A drive tray's handle is held shut by this part, which a button pushes aside to the right. It runs in a track 15.8 mm long, 12.6 mm high and 2.2 mm deep, closed behind by sheet metal and open in front over the middle 10.3 mm of its height, and over its full height from 5.4 to 10.5 mm from its left end. Measured in mm from the track's left end and forward from its front wall: the handle's hook, 3.5 high, has its holding face 4.6 forward and its tip 0.4 left of the track's end, and pulls forward with up to 52 N. The button's 45° wedge arrives 3.6 to 4.5 along and 10.8 to 11.7 forward, with a 2.5 stroke. A return spring, 2.9 inside, acts along the track 2.2 forward, against a seat 20.5 along, and needs 14 of length. The hook must also latch by itself when the handle is slammed. 100,000 a year, running dry.

Acetal runs dry and takes the hook's wear. The part is moulded in two halves of the tool, parted at mid-height and gated away from the sliding faces.

A plate 13.2 mm long and 1.9 mm thick slides in the track, which leaves it just over 2.5 mm of throw. A neck 3.8 mm wide rises from it through the opening and carries a nose to the left. The nose overlaps the hook by 1.4 mm, so the full throw clears it by 1.1 mm.

The front of the nose is one long 45° ramp. The button's wedge pushes on its outer part, and the hook's tip on its inner end, so the same face serves release and self-latching.

Under 52 N, 5.7 mm from the neck's middle, the neck sees 52 × 5.7 × 6 / (3.6 × 3.8²) + 4 = 38 MPa, a little over half of acetal's yield. But the neck's left side is in tension, and a sharp corner where it meets the plate would about double the stress there, to yield. A 0.6 mm radius would still leave about 1.65 times, 63 MPa. So this side has a 1.2 mm radius at both ends, at the plate and under the nose, which adds only about a third: 38 × 1.33 = 51 MPa, three quarters of yield. Both radii start 1.9 mm to the right of the hook's tip. A 2.4 mm peg on the right centres the spring.

The part in FreeCAD (millimetres):

```python
"""Catch. x runs to the right, y to the rear and z up from mid-height; the track's left end is at x = 27.3, its front wall at y = -3.1."""

from math import radians, tan
import FreeCAD as App
import Part
from FreeCAD import Vector

PLAY = 0.2
DRAFT = 0.6
HOOK_YS = (-7.7, -4.9)
BUTTON_XS = (27.8, 42.6)
STROKE = 2.5
PLATE_YS = (-3, -1.1)
PLATE_Z = 6.1
NOSE_X, NOSE_Y, NOSE_Z, NECK, WEDGE_XS, RAMP = 25.5, HOOK_YS[0] - PLAY, 1.8, (30, 33.8), (30.6, 31.8), 45
THROW = STROKE * tan(radians(RAMP))  # of the catch
NECK_R = 1.2  # at both ends of the neck's left side, which is in tension
SPRING_Y = -5.3
SPRING_D = 3.6


def ramp_y(x):
    """The face of the catch on which the button and the handle's hook push it aside."""
    return NOSE_Y - 0.6 - (x - NOSE_X) / tan(radians(RAMP))


def upright_edges(shape, x, y):
    """The edges parallel to z at x, y."""
    return [
        e for e in shape.Edges
        if all(abs(v.X - x) < 1e-5 and abs(v.Y - y) < 1e-5 for v in e.Vertexes)
    ]


crest = WEDGE_XS[1] + 0.3
foot = (NECK[0] - 2, PLATE_YS[0] + 0.05)  # carries the neck's lower radius, just inside the plate's drafted face
plate_xs = (BUTTON_XS[0] - 0.45, BUTTON_XS[1] + 0.45 - THROW)
inset = PLATE_Z * tan(radians(DRAFT))
# a wedge narrows along y, so the plate is made lying down and then turned upright
half = Part.makeWedge(
    plate_xs[0], 0, -PLATE_YS[1], -PLATE_YS[1] + inset, plate_xs[0] + inset,
    plate_xs[1], PLATE_Z, -PLATE_YS[0], -PLATE_YS[0] - inset, plate_xs[1] - inset,
)
plate = half.fuse(half.mirror(Vector(0, 0, 0), Vector(0, 1, 0)))
plate.rotate(Vector(0, 0, 0), Vector(1, 0, 0), 90)

outline = [
    (NOSE_X, NOSE_Y), (NOSE_X, ramp_y(NOSE_X)), (crest, ramp_y(crest)), (NECK[1], ramp_y(crest)),
    (NECK[1], PLATE_YS[1] - 1), (foot[0], PLATE_YS[1] - 1), foot, (NECK[0], foot[1]), (NECK[0], NOSE_Y),
]
points = [Vector(x, y, -NOSE_Z) for x, y in outline]
nose = Part.Face(Part.makePolygon(points + points[:1])).extrude(Vector(0, 0, 2 * NOSE_Z))
nose = nose.makeFillet(0.4, upright_edges(nose, NECK[1], ramp_y(crest)))
nose = nose.makeFillet(
    NECK_R,
    upright_edges(nose, NECK[0], NOSE_Y) + upright_edges(nose, NECK[0], foot[1]),
)

# the spring's peg
peg_r = (SPRING_D - 1.2) / 2
peg = Part.makeCone(peg_r, peg_r - 5 * tan(radians(3)), 5, Vector(NECK[1], SPRING_Y, 0), Vector(1, 0, 0))

result = plate.fuse(nose).fuse(peg).removeSplitter()
Part.show(result)
```
